- Keeps a lithium cell in its saddles in a small robot that gets knocked, lifted and turned over.
- Datum: the cell's axis at mid-length, mm.
- Cell: 18.6 across, 68.4 long, 47 g, lying in saddles 14 to each side of the middle.
- A foam pad, 7 along the cell × 9 × 3 thick, goes between cell and strap, and works when squeezed by 1.1.
- Two bosses for 2 × 6 thread-forming screws, 13.6 ahead of and behind the axis, end 3.8 below it.
- Wires cross over the cell from 5.8 each side of the middle.
- The seat of the robot's head is a plate 2 thick, with its underside 14.7 above the axis.
- The cell must come out with a screwdriver. 50,000 a year.

The cell must not rattle, yet its diameter varies, so the foam does the holding and the strap only has to set the foam's height. The roof is 11.2 above the axis: 9.3 for the cell and 1.9 for the squeezed pad.

I mould it in ABS as an arch 1.6 mm thick. Its outside is 12.8 above the axis, 1.9 under the head's seat. The sides pass the cell with about 0.4 mm and the corners are cut at a slant, which follows the round cell without a curved core.

The strap is 9 mm wide at the feet, which leaves 1.3 mm to the wires on each side. It narrows upward by 3° a side so that the tool's halves close cleanly, and the roof is still wide enough for the 7 mm pad. Each flat foot takes one screw.

CAD program (build123d, mm):

```python
"""Battery strap. x runs along the cell from its mid-length, y to the rear and z up; the cell's axis lies at y = -2.5, z = 0.3."""

from math import radians, tan
from build123d import *

THIN = 1.6  # inner pieces
DRAFT = 1.5  # degrees, outer walls
PIN_DRAFT = 0.6  # degrees, bosses, ribs and cored holes
SHUT_OFF = 3  # degrees, where core and cavity close on each other
CLEAR_D = 2.4
TRACK_X = 35
SEAT_Z = 17
CELL_D = 18.6
CELL_Y = -2.5
CELL_Z = 0.3
SADDLE_Z = -3.5
PAD_T = 3
PAD_SQUEEZE = 1.1
STRAP_W, STRAP_REACH = 9, 13.6
STRAP_ROOF_Z = CELL_Z + CELL_D / 2 + PAD_T - PAD_SQUEEZE
STRAP_SCREWS = [(0, CELL_Y - STRAP_REACH), (0, CELL_Y + STRAP_REACH)]
CAP_W = 5.6
FAR = 200


def lean(height, angle=DRAFT):
    return abs(height) * tan(radians(angle))


def post(d, start, end, draft=PIN_DRAFT):
    """A boss or core pin along z: d across at start, and wider by its draft toward end."""
    plane = Plane((0, 0, start), z_dir=(0, 0, end - start))
    if not draft:
        return Solid.make_cylinder(d / 2, abs(end - start), plane)
    return Solid.make_cone(d / 2, d / 2 + lean(end - start, draft), abs(end - start), plane)


def span(x=(-FAR, FAR), y=(-FAR, FAR), z=(-FAR, FAR)):
    """All that lies between these limits."""
    return Solid.make_box(x[1] - x[0], y[1] - y[0], z[1] - z[0], Plane((x[0], y[0], z[0])))


def fin(x, y, start, end, draft=PIN_DRAFT):
    """A rib or block along z, x by y at start, and thinner by its draft toward end."""
    with BuildPart() as block:
        with BuildSketch(Plane.XY.offset(start)):
            with Locations((sum(x) / 2, sum(y) / 2)):
                Rectangle(abs(x[1] - x[0]), abs(y[1] - y[0]))
        extrude(amount=abs(end - start), dir=(0, 0, end - start), taper=draft)
    return block.part


def both_sides(half):
    """A closed outline from the points of its +x half."""
    return [*half, *[(-x, y) for x, y in reversed(half)]]


def strap_outline(grown):
    """End view of the room under the cell strap, or of the strap's outside."""
    side, roof, corner = CELL_D / 2 + 0.2 + grown, STRAP_ROOF_Z + grown, 4.5 + 0.6 * grown
    with BuildSketch(Plane.YZ) as end:
        with Locations((CELL_Y, 0)):
            Polygon(*both_sides([(side + lean(roof - corner - SADDLE_Z), SADDLE_Z), (side, roof - corner), (side - corner, roof)]), align=None)
    return end.sketch


def strap_width():
    return fin((-STRAP_W / 2, STRAP_W / 2), (-TRACK_X, TRACK_X), SADDLE_Z, SEAT_Z, SHUT_OFF)


reach = STRAP_REACH + CAP_W / 2
with BuildPart() as strap:
    extrude(strap_outline(THIN), STRAP_W, both=True)
    add(span(y=(CELL_Y - reach, CELL_Y + reach), z=(SADDLE_Z, SADDLE_Z + THIN)))
    add(strap_width(), mode=Mode.INTERSECT)
    extrude(strap_outline(0), STRAP_W, both=True, mode=Mode.SUBTRACT)
    with Locations(*STRAP_SCREWS):
        add(post(CLEAR_D, SADDLE_Z, SADDLE_Z + THIN, 0), mode=Mode.SUBTRACT)

result = strap.part
```
